A pallet truck's lift runs in front of a flat stainless wall, 2 mm thick. The wall needs a stiffener on one side so that it doesn't drum or bow toward the moving carriage.

- Measure y from the truck's centre plane, z from the floor and depth from the wall's front face.
- Stiffen the wall from about z = 600 to 1,500 mm, making its strip at least 100 times as stiff in bending as bare sheet.
- Carriage parts pass at a depth of 16 mm; keep at least 2 mm clear of them.
- A cable trough begins at y = −158 mm. Wall screws, with heads 9.5 mm across, stand at y = −309 mm.
- The wall can be welded, but must stay flat.
- Indoor use, with dust and occasional wiping. 200 a year.

Only 16 mm is free in front of the wall, so stiffness has to come from width and a closed section. I bend a shallow channel from 2 mm stainless 304, the wall's own material, and stitch its two edges to the wall. Short welds put in less heat than a full seam. The rib must go on before the cable trough, with beads at most 2 mm wide on that side: only 2 mm is left between the two, too little for a torch.

The channel is 136 mm wide and 13 mm deep, which leaves 3 mm to the carriage. With the wall as its fourth side, its second moment is about 2 × 272 × 6.5² = 23,000 mm⁴. The bare strip has 136 × 2³/12 = 91 mm⁴, so the gain is about 250 times.

It runs from z = 560 to 1,540 mm and from y = −296 to −160 mm, clear of the screw heads and the trough. Laser cutting and two bends need no special tool. The face also has six 5.5 mm holes in two columns.

The model, in CadQuery:

```python
"""Wall rib. The wall's front face is at x = 306, and depth grows with x; y and z are the brief's."""

import cadquery as cq

bulkhead_x = 284
bulkhead_t = 20
mast_x = bulkhead_x + bulkhead_t
wall_t = 2
rib_y, rib_z, rib_depth = (-296, -160), (560, 1540), 13
rib_hole_d, rib_hole_y, rib_hole_z = 5.5, (-240, -220), (1060, 1190, 1320)

foot = mast_x + wall_t
width = rib_y[1] - rib_y[0]
height = rib_z[1] - rib_z[0]

channel = (
    cq.Workplane("XY", origin=(foot, rib_y[0] + wall_t, rib_z[0]))
    .box(rib_depth - wall_t, width - 2 * wall_t, height, centered=False)
    .edges("|Z and >X")
    .fillet(wall_t)
)
holes = (
    cq.Workplane("YZ", origin=(foot + rib_depth, 0, 0))
    .pushPoints([(y, z) for y in rib_hole_y for z in rib_hole_z])
    .circle(rib_hole_d / 2)
    .extrude(-wall_t)
)
rib = (
    cq.Workplane("XY", origin=(foot, rib_y[0], rib_z[0]))
    .box(rib_depth, width, height, centered=False)
    .edges("|Z and >X")
    .fillet(2 * wall_t)
    .cut(channel)
    .cut(holes)
)

result = rib
```
